- Half of a closed case that takes drive from a cross shaft to two planting rotors. Three cases per machine: 600 halves a year.
- Datum: joint plane and cross shaft axis. The rotor shaft is 281 mm away.
- Both 20 mm shafts run in 6004 bearings (42 x 12).
- Cross shaft: a 42 x 7 seal outside the bearing; frame plates 60 mm from the joint plane, with 2 mm shims and two M8 bolts 35 mm each side of the axis.
- Rotor shaft: a fixed gear seats 50 mm from the joint plane, with a 42 mm spigot 4.9 long and two M6 bolts, also at 35 mm.
- 06B chain, reaching 24 mm from the axes, pull 1.8 kN. A 55 mm overload clutch reaches 28 mm from the joint plane.
- A 10 mm wide leaf tensioner sits midway, its ears 67 mm along and 32 mm off the centre line.
- A guard's two M6 bolts pass at 339 and 361 mm.
- Grease inside, mud outside.

A long shell with tall bearing bosses wastes most of a milled block, and 600 a year do not pay for a die. So it is sand cast in A356, and the joint face, bearing seats and threads are machined.

Both halves are the same casting. Each ear with a clearance hole meets a tapped one when two halves face each other, and two 6 mm dowels align them. One pattern is enough.

The floor is 5 mm thick and the sides 6 mm at the joint, with 1.5 degrees of draft outside and 2 inside. The side wall drops to 3.5 mm beside the milled bed for the tensioner.

The cross shaft's boss is 58 high, which leaves room for the shim. Its seat is 20 deep for bearing and seal. The rotor boss is 50 high, with a seat 17 deep for bearing and spigot, so the gear centres on the bearing's own bore. A 58 mm pocket, 30 deep, clears the clutch and leaves 3 mm behind that bearing.

The part in FreeCAD (millimetres):

```python
"""Chain case."""

import math

import FreeCAD as App
import Part
from FreeCAD import Vector

SIDES = (-1, 1)
UP, DOWN = Vector(0, 0, 1), Vector(0, 0, -1)
CLEAR = {3: 3.4, 4: 4.5, 5: 5.5, 6: 6.6, 8: 9, 10: 11, 12: 13.5}
CASE_LONG = 281
CASE_BOSS = 58
ROTOR_BOSS = 50
CASE_WALL_Z = 24
BOSS_BOLT, CASE_EARS, EAR_Y, TAIL_BOLTS = 35, (65, 216), 41, (CASE_LONG + 58, CASE_LONG + 80)
CASE_BOSSES = ((0, CASE_BOSS, 20, 8), (CASE_LONG, ROTOR_BOSS, 17, 6))  # place, height, depth of the 6004 bearing's seat, thread
BOSS_PADS, BOSS_THREAD, LIMITER_ROOM = ((28, 5), (35, 2)), 22, (58, 30)  # pads: radius and blend
CHAIN_ROOM, CASE_WIDE, CASE_DOWELS = 60, 72, (-39, sum(TAIL_BOLTS) / 2)
LEAF_BED = (160, 65)
LEAF_WIDE = 10
LEAF_EAR = (-73.8, 31.9)


def drill(shape, d, depth, points, way=UP):
    """Holes in the piece that is being built."""
    return shape.cut([Part.makeCylinder(d / 2, depth, Vector(*p), way) for p in points])


def outline(circles, inset=0, z=0):
    """Closed wire of arcs and their tangents, counterclockwise; circles are (x, y, radius), hollow arcs have a negative radius."""
    count = len(circles)
    normals = []
    for i, (x0, y0, r0) in enumerate(circles):
        x1, y1, r1 = circles[(i + 1) % count]
        dx, dy, dr = x1 - x0, y1 - y0, r0 - r1
        square = dx * dx + dy * dy
        rest = square - dr * dr
        s = math.sqrt(rest) if rest > 1e-6 else 0  # 0: the arcs touch
        normals.append(Vector((dx * dr + dy * s) / square, (dy * dr - dx * s) / square, 0))

    edges = []
    for i, (x, y, r) in enumerate(circles):
        centre, radius = Vector(x, y, z), r - inset
        n0, n1 = normals[i - 1], normals[i]
        a0, a1 = math.atan2(n0.y, n0.x), math.atan2(n1.y, n1.x)
        sweep = (a1 - a0) % (2 * math.pi) if r > 0 else -((a0 - a1) % (2 * math.pi))
        middle = a0 + sweep / 2
        start, end = centre + n0 * radius, centre + n1 * radius
        through = centre + Vector(math.cos(middle), math.sin(middle), 0) * radius
        edges.append(Part.Arc(start, through, end).toShape())
        x1, y1, r1 = circles[(i + 1) % count]
        following = Vector(x1, y1, z) + n1 * (r1 - inset)
        if (following - end).Length > 1e-5:
            edges.append(Part.LineSegment(end, following).toShape())
    return Part.Wire(edges)


def oval(x0, x1, wide):
    return [(x1, 0, wide / 2), (x0, 0, wide / 2)]


def mirrored(*places):
    return [s * p for p in places for s in SIDES]


def both_sides(ahead, upper, back):
    """Circles of an outline that is symmetric about the x axis."""
    return [ahead] + upper + [back] + [(x, -y, r) for x, y, r in reversed(upper)]


def neck(r, half, blend):
    """Centre of the blend between a circle and a straight bar through it."""
    return math.sqrt((r + blend) ** 2 - (half + blend) ** 2), half + blend


def drafted(circles, high, angle=1.5):
    """Raised from z = 0, with a pattern's draft."""
    inset = high * math.tan(math.radians(angle))
    return Part.makeLoft([outline(circles), outline(circles, inset, high)], True, True)


def chain_room():
    room = drafted(oval(0, CASE_LONG, CHAIN_ROOM), 19, 2)
    return room.makeFillet(4, [e for e in room.Edges if e.BoundBox.ZMin > 18.9])


def boss_pad(r, blend):
    x, y = neck(r, 10.5, blend)
    upper = [(x, y, -blend), (0, 0, r), (-x, y, -blend)]
    return both_sides((BOSS_BOLT, 0, 10.5), upper, (-BOSS_BOLT, 0, 10.5))


def chain_case_casting():
    """Half a chain case as it is cast."""
    r, blend = CASE_WIDE / 2, 4
    x, y = neck(r, 13, blend)
    upper = [(CASE_LONG + x, y, -blend), (CASE_LONG, 0, r)]
    for ear in reversed(CASE_EARS):
        corner_y = EAR_Y + 9.5 - 9
        upper += [
            (ear + 10 + blend, r + blend, -blend),
            (ear + 1, corner_y, 9),
            (ear - 1, corner_y, 9),
            (ear - 10 - blend, r + blend, -blend),
        ]
    upper += [(0, 0, r), (-x, y, -blend)]
    plan = both_sides((TAIL_BOLTS[1], 0, 13), upper, (CASE_DOWELS[0], 0, 13))

    casting = drafted(plan, CASE_WALL_Z)
    for (x, high, *_), pad in zip(CASE_BOSSES, BOSS_PADS):
        boss = drafted(boss_pad(*pad), high - CASE_WALL_Z)
        casting = casting.fuse(boss.translated(Vector(x, 0, CASE_WALL_Z)))
    return casting.removeSplitter().cut(chain_room())


def leaf_bed():
    x, y, r = LEAF_BED[0] / 2 - 3.5, LEAF_BED[1] / 2 - 3.5, 3.5
    middle = CASE_LONG / 2
    return outline([(middle + x, -y, r), (middle + x, y, r), (middle - x, y, r), (middle - x, -y, r)])


part = chain_case_casting()
for x, high, seat, thread in CASE_BOSSES:
    part = drill(part, 36, high, [(x, 0, 0)])
    part = drill(part, 42, seat, [(x, 0, high)], DOWN)  # a 6004 bearing, behind a seal or the fixed gear's spigot
    part = drill(part, thread, BOSS_THREAD, [(x + d, 0, high) for d in mirrored(BOSS_BOLT)], DOWN)
part = drill(part, *LIMITER_ROOM, [(CASE_LONG, 0, 0)])
part = part.cut(Part.Face(leaf_bed()).extrude(Vector(0, 0, LEAF_WIDE / 2 + 0.2)))
part = drill(part, CLEAR[6], CASE_WALL_Z, [(x, EAR_Y, 0) for x in CASE_EARS] + [(x, 0, 0) for x in TAIL_BOLTS])
part = drill(part, 6, CASE_WALL_Z, [(x, -EAR_Y, 0) for x in CASE_EARS])
part = drill(part, 6, 9, [(x, 0, 0) for x in CASE_DOWELS])
part = drill(part, 5, 9, [(CASE_LONG / 2 + LEAF_EAR[0], y, 0) for y in mirrored(LEAF_EAR[1])])

result = part.removeSplitter()
Part.show(result)
```
